Two keys on top of a robot vacuum, power and home, are pressed through a single pad. It is worked by finger for years and must return level by itself.

Datum: the pad's centre in plan, z from the floor, y along its length, mm.
- Opening in the deck: 20.4 × 35.2 with round ends; the frame round it ends at z 80.7.
- Two tactile switches at y ±9, tops at z 73.5, 1.6 N, travel 0.25. Their springs push the pad up.
- Their board's top face is at z 68.5 and closes the space below.
- The deck has a slot across the opening at y 0, open downward, 2.7 wide with its round end centred at z 70.05; it reaches x ±14.
- Fitted from below before the board.
- 500,000 a year.

One pad must press either key alone, so it rocks. Two stubs, 2.5 mm wide and 2.7 mm high with round ends, sit in the deck's slot from z 68.6 to 71.3, and the board 0.1 mm beneath keeps them there; no screw or clip is needed.

A switch travels 0.25 mm at 9 mm from the pivot, so the pad tilts by 1.6° if the stubs keep their height. Its top stands 11 mm above the pivot and then moves 0.3 mm lengthwise. The gap at each end is 0.6 mm there, which would leave room.

But a finger that presses beyond a switch first lifts the stubs to the slot's end at z 71.4. Round stubs of 2.5 mm would rise 0.3 mm. The pad would then tilt by (0.3 + 0.25) / 9, or 3.5°, and its top would move over 0.6 mm: the gap would be used up, and the pad could rub on the frame. So the stubs are 0.2 mm higher than they are wide, and can lift by only 0.1 mm. The pad tilts by (0.1 + 0.25) / 9, or 2.2°, and its top moves 0.4 mm. The stubs can also shift 0.1 mm lengthwise in the slot, so 0.1 mm of the gap is left.

It is injection moulded in polycarbonate as a hollow cap with 1.6 mm walls and roof, about 19.6 × 34 mm at the top, with the upper edge rounded by 0.5 mm. Two posts, 2.6 mm thick, reach down from the roof to the switches at z 73.5. The mould parts through the stubs, so they need no slide.

CAD program (build123d, mm):

```python
"""Button pad. One cap that rocks on two stubs and presses either key."""

import math
from build123d import *

DRAFT = 1
DEEP = 0.6
SIDES = (1, -1)  # the two keys, toward +y and -y
LID_Z = 81
PAD_Y, PAD_W, PAD_L, KEY_PITCH = -114, 19.6, 34, 18
PCB_T = 1.6
KEY_BOARD_Z = 66.9


def sin(degrees):
    return math.sin(math.radians(degrees))


def cos(degrees):
    return math.cos(math.radians(degrees))


def polar(r, degrees, about=(0, 0)):
    return about[0] + r * cos(degrees), about[1] + r * sin(degrees)


KEY_Z = KEY_BOARD_Z + PCB_T
PAD_PIVOT_Z, PAD_STUB = KEY_Z + 1.35, 2.5
SIDE_VIEW = Plane.YZ


def disc(d, x=0, y=0):
    return Face(Wire.make_circle(d / 2, Plane((x, y, 0))))


def shape(*steps):
    """An outline of lines and arcs: a step is the next point, or [a point on the arc, its end]."""
    edges, here = [], steps[0]
    for step in (*steps[1:], steps[0]):
        if isinstance(step, list):
            edges.append(Edge.make_three_point_arc(here, *step))
            here = step[1]
        elif math.dist(here, step) > 1e-6:
            edges.append(Edge.make_line(here, step))
            here = step
    return Face(Wire(edges))


def link(a, ra, b, rb=None):
    """Two circles and the tangents between them."""
    rb = rb or ra
    way, open_ = math.degrees(math.atan2(b[1] - a[1], b[0] - a[0])), math.degrees(math.acos((ra - rb) / math.dist(a, b)))
    return shape(polar(ra, way + open_, a), [polar(ra, way + 180, a), polar(ra, way - open_, a)], polar(rb, way - open_, b), [polar(rb, way, b), polar(rb, way + open_, b)])


def prism(outline, z0, z1, draft=0, on=Plane.XY):
    """The outline at z0, extruded to z1; its sides lean in by the draft."""
    solid = Solid.extrude(outline.faces()[0].moved(Location((0, 0, z0))), (0, 0, z1 - z0))
    if draft:
        sides = [f for f in solid.faces() if abs(f.normal_at().Z) < 0.01]
        solid = solid.draft(sides, Plane((0, 0, z0), z_dir=(0, 0, z1 - z0)), draft)
    return solid.moved(on if isinstance(on, Location) else on.location)


def pegs(places, d, z0, z1, draft=DRAFT, on=Plane.XY):
    """Round bosses or holes, d across at z0."""
    return [prism(disc(d, *p[:2]), z0, z1, draft, on) for p in places]


def pad(*solids):
    add([s for item in solids for s in (item if isinstance(item, list) else [item])])


def pocket(*solids):
    add([s for item in solids for s in (item if isinstance(item, list) else [item])], mode=Mode.SUBTRACT)


def stadium(w, length, y=PAD_Y):
    return link((0, y - (length - w) / 2), w / 2, (0, y + (length - w) / 2))


top, foot = LID_Z - 0.2, KEY_Z + 1
with BuildPart() as button:
    add(prism(stadium(PAD_W + 0.2, PAD_L + 0.2, 0), foot, top, DEEP))
    fillet(button.faces().sort_by(Axis.Z)[-1].edges(), 0.5)
    pad(prism(link((0, PAD_PIVOT_Z), PAD_STUB / 2, (0, PAD_PIVOT_Z + 0.2)), -PAD_W / 2 - 3, PAD_W / 2 + 3, 0, SIDE_VIEW))  # higher than wide, so that they lift by only 0.1 in the deck's slot
    pocket(prism(stadium(PAD_W - 3, PAD_L - 3, 0), KEY_Z, top - 1.6, DEEP))
    pad(pegs([(0, s * KEY_PITCH / 2) for s in SIDES], 2.6, top - 1.6, KEY_Z + 5))

result = button.part
```
